A valve actuator's return springs come as captive cartridges, so that its covers can be taken off safely. This part is the moving end of a cartridge: it guides the spring, and a tie screw holds it.

- Spring: 10.2 mm inside, 13.6 mm outside; 73 N when loose, up to about 146 N at full stroke.
- It rests on the flat floor of a 14 mm piston pocket.
- Tie screw: 4 mm shank, head 6.5 mm across and 2 mm high. The head's underside is 26.5 mm from the cartridge's fixed end.
- Length over the cartridge: 47.5 mm loose, 46 mm fitted, 29.4 mm at its shortest.
- The fixed end's own retainer reaches 6.5 mm in.
- −20 to +80 °C, one million strokes, 80,000 a year.

At 80,000 a year this is a moulding, in PA6, which is tough enough for a thin loaded lip.

The loose length fixes the main dimension. The head catches 26.5 mm from the far end, so the catching face must lie 47.5 − 26.5 = 21 mm from the sleeve's foot. A 1.2 mm lip beyond it makes the sleeve 22.2 mm long. At the shortest length that leaves 0.7 mm to the other retainer.

The lip has a 4.2 mm hole for the shank. With 73 N on it, the head presses at under 4 MPa.

The bore is 7.3 mm at the foot, so the screw head can slide inside as the spring closes. The outside is 9.7 mm, inside the 10.2 mm spring. Both taper by 0.6°, which keeps the wall at 1.2 mm all along. The foot is a flange 13.2 mm across and 1 mm thick that carries the spring.

The part in CadQuery (millimetres):

```python
"""Spring sleeve."""

from math import radians, tan
import cadquery as cq

RETAINER, RETAINER_FLANGE, RETAINER_LIP = 13.2, 1, 1.2
RETAINER_TUBE = 9.7
RETAINER_DRAFT = 0.6
SLEEVE_LENGTH, SLEEVE_BORE = 22.2, 7.3
TIE_HOLE = 4.2


def slope(angle):
    return tan(radians(angle))


def turned(*points):
    """A solid of revolution about z from (radius, z) points."""
    return cq.Workplane("XZ").polyline(points).close().revolve(360, (0, 0, 0), (0, 1, 0))


def retainer(length):
    """The outside of a spring retainer, from its flange up."""
    tube = RETAINER_TUBE / 2
    return [
        (RETAINER / 2, 0),
        (RETAINER / 2, RETAINER_FLANGE),
        (tube, RETAINER_FLANGE),
        (tube - length * slope(RETAINER_DRAFT), length),
        (TIE_HOLE / 2, length),
    ]


depth = SLEEVE_LENGTH - RETAINER_LIP

result = turned(
    (SLEEVE_BORE / 2, 0),
    *retainer(SLEEVE_LENGTH),
    (TIE_HOLE / 2, depth),
    (SLEEVE_BORE / 2 - depth * slope(RETAINER_DRAFT), depth),
)
```
